All cables enter a robot through a box at the back of its foot, and this part closes that box. Use the centre of the opening as origin. The opening is 440 × 130 mm in a flat face 540 mm wide, reaching 103 mm up and 112 mm down. The face has eight M6 threads: four columns evenly spaced over 488 mm, at 84 mm above and below centre. A 2 mm rubber gasket lies between.

Two bulkhead connectors sit at 120 mm left and right. Each needs a 112 × 35 mm cut-out and four M4 screws on 130 × 32 mm. A circuit board, 96 × 80 mm, hangs behind, centred 18 mm below the origin, on M3 screws at 84 × 68 mm. Seven 16 mm push buttons release the brakes: one enables, six choose the axis. An M6 earth stud is also needed. The site is dusty and wet, and plugs get pulled hard. Production is 200 a year.

This is flat work with many openings, so I cut it by laser from S235 and paint it. At 4 mm the sheet resists the pull of the plugs, and the connectors' M4 screws can thread straight into it, without loose nuts inside the box. Those eight holes are tapped afterwards in a jig. The laser cuts them at 3.3 mm, because the thread's full 4 mm would leave the tap nothing to cut.

The plate measures 510 × 190 mm with 8 mm corners, which leaves an 11 mm edge outside the screw centres and a broad band for the gasket. The buttons stand in one row 46 mm above centre, where their holes clear the board's edge by 16 mm. Six are 40 mm apart. The enable button stands 140 mm from the nearest of them, so it is not mistaken for an axis. The earth hole lies below the left connector's cut-out, at −120, −46. On the inside a circle of 26 mm round it is masked before painting, because the earth lead's lug needs bare steel: on paint it might leave the plate unearthed. Once the lead is screwed down, a film of grease keeps the bare ring from rusting. Paint has no shape in the model, so a comment at the earth hole gives the circle.

The model, in OpenSCAD:

```openscad
// Connector plate.

$fn = 96;

// ISO 273 medium
CLEAR_M3 = 3.4;
CLEAR_M6 = 6.6;
BOX_PLATE = [510, 190];
BOX_PLATE_T = 4;
LID_RIM = 11;
LID_R = 8;
CONNECTOR_HOLES = [130, 32];
CONNECTOR_TAP_D = 3.3;  // cut by the laser, then tapped M4
CONNECTOR_CUT = [112, 35];
CONNECTOR_CUT_R = 3;
CONNECTOR_X = 120;
EARTH_AT = [-120, -46];  // on the inside, z = 0, a circle of 26 round it is masked from the paint
BUTTON_D = 16;
BUTTONS = [[-190, 46], for (k = [0:5]) [-50 + 40 * k, 46]];
BRAKE_BOARD = [96, 80];
BRAKE_BOARD_AT = [0, -18];
BOARD_RIM = 6;

function corners(size, at = [0, 0]) =
    [for (a = [-1, 1], b = [-1, 1]) at + [a * size.x / 2, b * size.y / 2]];

// Screw places round the rim of a lid.
function rim_screws(size, along) =
    let (w = size.x - 2 * LID_RIM, h = size.y - 2 * LID_RIM)
    [for (k = [0:along - 1], side = [-1, 1]) [w * (k / (along - 1) - 0.5), side * h / 2]];

function connector_screws() =
    [for (side = [-1, 1]) each corners(CONNECTOR_HOLES, [side * CONNECTOR_X, 0])];

function board_screws(size, at) =
    corners([size.x - 2 * BOARD_RIM, size.y - 2 * BOARD_RIM], at);

module rounded_rectangle(size, r) {
    offset(r = r)
        square([size.x - 2 * r, size.y - 2 * r], center = true);
}

module bores(d, places) {
    for (p = places)
        translate(p)
            circle(d = d);
}

linear_extrude(height = BOX_PLATE_T)
    difference() {
        rounded_rectangle(BOX_PLATE, LID_R);

        // windows
        for (side = [-1, 1])
            translate([side * CONNECTOR_X, 0])
                rounded_rectangle(CONNECTOR_CUT, CONNECTOR_CUT_R);

        bores(CLEAR_M6, [each rim_screws(BOX_PLATE, 4), EARTH_AT]);
        bores(CONNECTOR_TAP_D, connector_screws());
        bores(BUTTON_D + 0.2, BUTTONS);
        bores(CLEAR_M3, board_screws(BRAKE_BOARD, BRAKE_BOARD_AT));
    }
```
